- Small end cover for the ball bearing of a motor pinion, in the front of a grease-packed gear case.
- Datum: the outer face of the 15 mm gear cover, on the pinion's axis.
- The cover has a 35 mm bore and four M6 threads on a 52 mm circle, all cut right through into the case.
- Bearing 6202 (15 × 35 × 11 mm): its outer face lies 3 mm below the datum, flush with the end of the pinion, which turns at 1,400 rpm.
- The bearing must be kept in its bore, yet free to shift by about 0.5 mm, because the motor's own bearings already locate the shaft.
- Spur gears load it, so there is no steady thrust.
- Grease must stay in and damp out. 40 are needed a year.

This cap has to hold a bearing loosely and touch nothing that turns.

Its spigot is 2.5 mm long and ends 0.5 mm short of the bearing. If it pressed on the outer ring, the pinion's bearing and the motor's would work against each other along the shaft.

The spigot is hollowed to 29 mm, so only a rim 3 mm wide can meet the bearing, and that rim faces the outer ring. The inner ring and the pinion's end have 3 mm of free depth in front of them. At 34.94 mm the spigot slips into the cover's bore and centres the cap.

The shaft ends inside, so the cap is closed and needs no shaft seal. Its flange meets the cover metal to metal, so it is fitted on a thin film of sealant, and so are the four bolts, whose threads open into the case. Its flange is 66 mm in diameter, which carries the bolt heads on their 52 mm circle, and 7 mm thick, with four 6.6 mm holes.

It is turned from mild steel bar, drilled and painted. With hardly any load on it, nothing stronger is called for.

CAD program (CadQuery, mm):

```python
"""Pinion cap."""

import cadquery as cq

CLEAR = {3: 3.4, 4: 4.5, 5: 5.5, 6: 6.6, 8: 9, 10: 11, 12: 13.5, 16: 17.5, 20: 22}
END_PLAY = 0.5
PILOT = 0.06
GEAR_S = 1038
GEAR_DEEP = 99
GEAR_COVER_T = 15
GEAR_COVER_S = GEAR_S + GEAR_DEEP
GEAR_FACE_S = GEAR_COVER_S + GEAR_COVER_T
PINION_BEARING = (15, 35, 11)
PINION_FRONT_S = GEAR_COVER_S + 1
CAP_T = 7
PINION_CAP_D, PINION_CAP_BOLTS = 66, (52, 4, 0)
PINION_CAP_ROOM = PINION_BEARING[1] - 6

_, d, width = PINION_BEARING
spigot_d = d - PILOT
spigot_l = GEAR_FACE_S - PINION_FRONT_S - width - END_PLAY
bolts_d, count, first = PINION_CAP_BOLTS

result = (
    cq.Workplane("XY")
    .circle(PINION_CAP_D / 2)
    .extrude(CAP_T)
    .faces(">Z")
    .edges()
    .chamfer(1)
    # spigot
    .faces("<Z")
    .workplane()
    .circle(spigot_d / 2)
    .extrude(spigot_l)
    .faces("<Z")
    .edges()
    .chamfer(0.3)
    # room inside the spigot
    .faces("<Z")
    .workplane()
    .circle(PINION_CAP_ROOM / 2)
    .cutBlind(-spigot_l)
    # bolt holes
    .faces(">Z")
    .workplane()
    .polarArray(bolts_d / 2, first, 360, count)
    .hole(CLEAR[6])
)
```
